Design the front roof of a small quadcopter, round a tilting camera head. Datum: floor under the rotor pattern's middle; y forward, z up.

- Frame joint: z 26.6, half-width 14.9 − (y + 18)²/2800. Posts at (±9, 24.6) have recesses 3.2 wide, 0.8 deep, floor z 28.9, with 1.6 holes from below.
- Rear neighbour: ends at y 11.7, with a lip to y 13.6 lying 1.05 below the outer surface. Continue its outside: crown z 45.9, radius 38, to creases at x ±10.9, then flat shoulders that meet the sides at z 30.
- Head: 17.5 wide, axis along x at y 45.8, z 34.2. It reaches 8.9 above and behind the axis, with a square corner there, and tilts from level to straight down. Stop it at level against 17 mN m.
- Its 5.2 trunnions reach x ±11.2, in frame walls at x 9.1–10.7 either side, y 36.1–50.1 at the joint and 41.6–50 at the top, z 35.7, where they are open. Keep them in.
- Tilt motor: crosswise at y 32.2; its gearbox spans x −3.7 to 5.3, top z 37.2. Hold it down. Clear its pinion, 11 across about z 34.2, at x 6.5–8.6, which meshes with the head's gear.

0–40 °C, knocks from walls; 200,000 a year.

One piece has to be skin, bearing cap, motor clamp and end stop. ABS at 1.0 mm holds those positions and moulds in a straight pull.

The slot for the head is 18.1 mm wide, 0.3 mm clear each side, with 0.8 mm radii at its rear corners. It leaves two separate cheeks, so a 1.26 mm wall behind the head ties them together under the roof.

The cheeks' inner walls fit over the frame's bearing walls with 0.1 mm above them. Their 5.45 mm bores close over the trunnions, so fitting the cover traps the head without extra parts.

Two stops on the rear wall reach up to z 42.5. That is 8.3 mm above the axis, so 17 mN m presses on them with only 2 N. A rib from the roof ends at z 37.2 on the middle of the motor's gearbox. Two bosses take screws from below, and the rear edge lies on the neighbour's lip.

The model, in CadQuery:

```python
"""Nose cover."""

import math
import cadquery as cq

SIDES = (-1, 1)
DRAFT = 0.6  # degrees, on ribs, posts and bores
SHUT_OFF = 3  # degrees, on the edges of windows and notches at which a mould's halves shut on each other
ABS_WALL = 1
SPLIT = 26.6  # height of the joint between the frame and the covers
HALF_WIDTH, WIDEST_Y, SIDE_RADIUS = 14.9, -18, 1400  # its sides in plan are arcs
TAIL_CORNER_Y, TAIL_X, TAIL_Y, TAIL_END = -46.8, 8, -52.6, -53.4
NOSE_Y, BEVEL_X, BEVEL_SLOPE = 55.7, 10.8, 0.85
SIDE_LEAN = 4
CROWN_R = 38
BACK = [(-60, 26.7, 7.7, 24.4), (-48, 32, 8.3, 28), (-36, 36.3, 9.0, 29.4), (-24, 39.2, 9.7, 30), (-12, 41.8, 10.3, 30), (0, 44.1, 10.8, 30),
        (12, 45.9, 10.9, 30), (24, 46.9, 11, 32.5), (36, 47, 11.1, 39), (48, 45.9, 11.1, 41), (60, 42.5, 11.1, 38)]  # y, crown height, crease x, foot of the shoulder
CHEEK = [(0, 9.8), (30, 10.2), (60, 10.6), (90, 11.1), (118, 14.4)]  # the nose in side view: angle and radius about the camera's axis
SEAM_Y, SEAM_GAP, SLIT_X, SLIT_W, SLIT_L = 11.8, 0.2, 4.3, 0.8, 3.6
CHEEK_SEAM_Y, CHEEK_SEAM_W, CHEEK_SEAM_X = 47.6, 0.4, 13
SLOT_HALF, SLOT_Y, SLOT_CORNER = 9.05, 36.4, 0.8  # the camera's slot
APRON_Z, APRON_T, STOP_W, STOP_H, LEVEL_STOP_XS = 40.3, 1.4, 1.6, 2.2, (-4.4, 4.8)  # the wall behind the head and the stops on it
PILOT_D = 1.1
BOSS_D = 3
NOSE_SCREWS, NOSE_SEAT = [(s * 9, 24.6) for s in SIDES], 28
SEAT_T = 0.9
PILOT_DEPTH = 3.9
PIVOT_Y = 45.8
PIVOT_Z = 34.2
TRUNNION_D = 5.2
TRUNNION_PLAY = 0.25
BEARING_T = 1.5
BEARING_HALF = 4.2
BEARING_TOP = PIVOT_Z + 1.5
HEAD_R = 8.9
MODULE = 0.5
SECTOR_TEETH = 34
PINION_TEETH = 20
MESH_PLAY = 0.1
TILT_MOTOR_Y = PIVOT_Y - MODULE * (SECTOR_TEETH + PINION_TEETH) / 2 - MESH_PLAY
GEARBOX_FACE = 5.3
GEARBOX_W = 6
GEARBOX_L = 9
CLAMP_X = GEARBOX_FACE - GEARBOX_L / 2


def tan(degrees):
    return math.tan(math.radians(degrees))


def polar(radius, degrees, about=(0, 0)):
    return about[0] + radius * math.cos(math.radians(degrees)), about[1] + radius * math.sin(math.radians(degrees))


def block(x0, x1, y0, y1, z0, z1, draft=0.0):
    """A block with these sizes at z0 that narrows toward z1 by its draft."""
    d = abs(z1 - z0) * tan(draft)
    base = cq.Workplane("XY", origin=((x0 + x1) / 2, (y0 + y1) / 2, z0)).rect(x1 - x0, y1 - y0)
    if not draft:
        return base.extrude(z1 - z0)
    return base.workplane(offset=z1 - z0).rect(x1 - x0 - 2 * d, y1 - y0 - 2 * d).loft(ruled=True)


def chain(*runs):
    """A closed wire: each run is two points (a line) or three (an arc)."""
    return cq.Wire.assembleEdges([cq.Edge.makeLine(*run) if len(run) == 2 else cq.Edge.makeThreePointArc(*run)
                                  for run in ([cq.Vector(p) for p in points] for points in runs)])


def half_width(y):
    return HALF_WIDTH - (y - WIDEST_Y) ** 2 / (2 * SIDE_RADIUS)


def plan(inset, z, front=NOSE_Y + 3):
    """The fuselage's outline from above."""
    corner, tail = TAIL_CORNER_Y + 0.45 * inset, TAIL_Y + 0.93 * inset
    side = lambda s, y: (s * (half_width(y) - inset), y, z)
    end = lambda s: (s * (TAIL_X - 0.35 * inset), tail, z)
    bulge = lambda s: (s * ((side(1, corner)[0] + end(1)[0]) / 2 + 0.3), (corner + tail) / 2 - 0.3, z)
    return chain((side(1, front), side(1, 0), side(1, corner)), (side(1, corner), bulge(1), end(1)), (end(1), (0, TAIL_END + inset, z), end(-1)),
                 (end(-1), bulge(-1), side(-1, corner)), (side(-1, corner), side(-1, 0), side(-1, front)), (side(-1, front), side(1, front)))


def plan_prism(inset, z0, z1, lean):
    """The outline, set in by inset at the joint's height, with walls that lean in toward the top by lean."""
    return cq.Solid.makeLoft([plan(inset + (z - SPLIT) * tan(lean), z) for z in (z0, z1)], True)


def back_section(y, top, crease_x, foot_z, wall):
    """Across the back: a crown between two creases, and flat shoulders."""
    crease = cq.Vector(crease_x, y, top - crease_x ** 2 / (2 * CROWN_R))
    down = (cq.Vector(half_width(y) - (foot_z - SPLIT) * tan(SIDE_LEAN), y, foot_z) - crease).normalized()
    crown_out, shoulder_out = cq.Vector(crease_x / CROWN_R, 0, 1).normalized(), cq.Vector(-down.z, 0, down.x)
    wall *= 1.03  # the back slopes lengthwise
    crease = crease - (crown_out + shoulder_out) * (wall / (1 + crown_out.dot(shoulder_out)))
    foot = crease + down * ((HALF_WIDTH + 1 - crease.x) / down.x)
    base, left = cq.Vector(foot.x, y, 5), lambda p: cq.Vector(-p.x, p.y, p.z)
    return chain((crease, (0, y, top - wall), left(crease)), (left(crease), left(foot)), (left(foot), left(base)), (left(base), base), (base, foot), (foot, crease))


def nose_section(x, inset):
    """The nose in side view."""
    curve = [cq.Vector(x, *polar(r - inset, a, (PIVOT_Y, PIVOT_Z))) for a, r in CHEEK]
    lean = cq.Vector(0, -tan(1), 1)
    foot = curve[0] - lean * 12
    corners = [curve[-1], curve[-1] + cq.Vector(0, -3, 9), cq.Vector(x, -70, curve[-1].z + 9), cq.Vector(x, -70, foot.z), foot, curve[0]]
    return cq.Wire.assembleEdges([cq.Edge.makeSpline(curve, tangents=[lean, cq.Vector(0, -1, 0.35)]),
                                  *(cq.Edge.makeLine(a, b) for a, b in zip(corners, corners[1:]))])


def upper_body(wall=0.0):
    """The fuselage above the joint; with wall, the room inside it."""
    back = cq.Solid.makeLoft([back_section(*row, wall) for row in BACK])
    bevel_x, reach = BEVEL_X - 0.35 * wall, 5
    nose = cq.Solid.makeLoft([nose_section(s * (bevel_x + out), wall + out * BEVEL_SLOPE) for s, out in ((-1, reach), (-1, 0), (1, 0), (1, reach))], True)
    return cq.Workplane(obj=back).intersect(cq.Workplane(obj=plan_prism(wall, SPLIT - 2 * wall, 50, SIDE_LEAN))).intersect(cq.Workplane(obj=nose))


def upright_rib(x, y0, y1, z0, z1, t):
    """A lengthwise rib that is t thick at z1 and thickens toward z0."""
    d = abs(z1 - z0) * tan(DRAFT)
    return block(x - t / 2 - d, x + t / 2 + d, y0 - d, y1 + d, z0, z1, DRAFT)


def cover_boss(at, seat):
    """A boss under the roof that meets a post of the frame."""
    end = seat + SEAT_T
    profile = [(0, end), (BOSS_D / 2 - 0.2, end), (BOSS_D / 2, end + 0.2), (BOSS_D / 2 + (50 - end) * tan(DRAFT), 50), (0, 50)]
    return cq.Workplane("XZ", origin=(*at, 0)).polyline(profile).close().revolve(360, (0, 0, 0), (0, 1, 0))


def cheek_walls(wall):
    """The camera's slot with the inner walls of the cheeks."""
    return block(-SLOT_HALF - wall, SLOT_HALF + wall, SLOT_Y + 0.3, 70, SPLIT - 2, 50, -DRAFT - 0.1)


def apron(wall):
    """The wall that hangs from the roof behind the head and ties the cheeks together."""
    return block(-SLOT_HALF - wall, SLOT_HALF + wall, SLOT_Y - APRON_T, SLOT_Y + 1, APRON_Z, 50, -DRAFT)


def rounded_slot():
    """The camera's slot in the nose cover, with round rear corners."""
    slot = block(-SLOT_HALF, SLOT_HALF, SLOT_Y, 70, SPLIT, 50, -DRAFT)
    return slot.edges().filter(lambda e: e.Center().y < PIVOT_Y and SPLIT + 1 < e.Center().z < 49).fillet(SLOT_CORNER)


def bearing_notch():
    """The opening under the apron, and room in both cheeks' inner walls for the frame's bearings."""
    x, low, cap = SLOT_HALF + BEARING_T + 0.1, SPLIT - 0.3, BEARING_TOP + 0.1
    steps = [(PIVOT_Y + BEARING_HALF + 0.2, low, cap), (PIVOT_Y - HEAD_R, cap, APRON_Z)]  # front edge, and the heights between which it leans
    front = [corner for y, z0, z1 in steps for corner in ((y + (z1 - z0) * tan(SHUT_OFF), z0), (y, z1))]
    side = cq.Workplane("YZ", origin=(-x, 0, 0))
    opening = side.polyline([(SLOT_Y - 0.5, low), *front, (SLOT_Y - 0.5, APRON_Z)]).close().extrude(2 * x)
    trunnions = cq.Workplane("YZ", origin=(-x, PIVOT_Y, PIVOT_Z)).circle((TRUNNION_D + TRUNNION_PLAY) / 2).extrude(2 * x)
    return opening.union(trunnions)


room = upper_body(ABS_WALL).cut(cheek_walls(ABS_WALL)).cut(apron(ABS_WALL + 0.1))

inside = upright_rib(CLAMP_X, TILT_MOTOR_Y - 3, SLOT_Y - 1, 48, PIVOT_Z + GEARBOX_W / 2, ABS_WALL)  # holds the tilt motor down
for at in NOSE_SCREWS:
    inside = inside.union(cover_boss(at, NOSE_SEAT))
inside = inside.intersect(upper_body(ABS_WALL / 2))

pilots = cq.Workplane("XY", origin=(0, 0, NOSE_SEAT + SEAT_T)).pushPoints(NOSE_SCREWS).circle(PILOT_D / 2).extrude(PILOT_DEPTH)

cover = (
    upper_body()
    .cut(room)
    .cut(block(-20, 20, -70, SEAM_Y + SEAM_GAP / 2, 20, 50))
    .cut(rounded_slot())
    .union(inside)
    .cut(pilots)
)
for x in LEVEL_STOP_XS:  # stops for looking level
    cover = cover.union(block(x - STOP_W / 2, x + STOP_W / 2, SLOT_Y - 0.6, PIVOT_Y - HEAD_R, APRON_Z, APRON_Z + STOP_H))
cover = cover.cut(bearing_notch())

slit = block(SLIT_X - SLIT_W / 2, SLIT_X + SLIT_W / 2, SEAM_Y - 1, SEAM_Y + SLIT_L, 43, 48)
cheek_seam = block(CHEEK_SEAM_X, 16, CHEEK_SEAM_Y - CHEEK_SEAM_W / 2, CHEEK_SEAM_Y + CHEEK_SEAM_W / 2, SPLIT, 40, -DRAFT)
for cutter in (slit, cheek_seam):
    cover = cover.cut(cutter).cut(cutter.mirror("YZ"))

result = cover
```
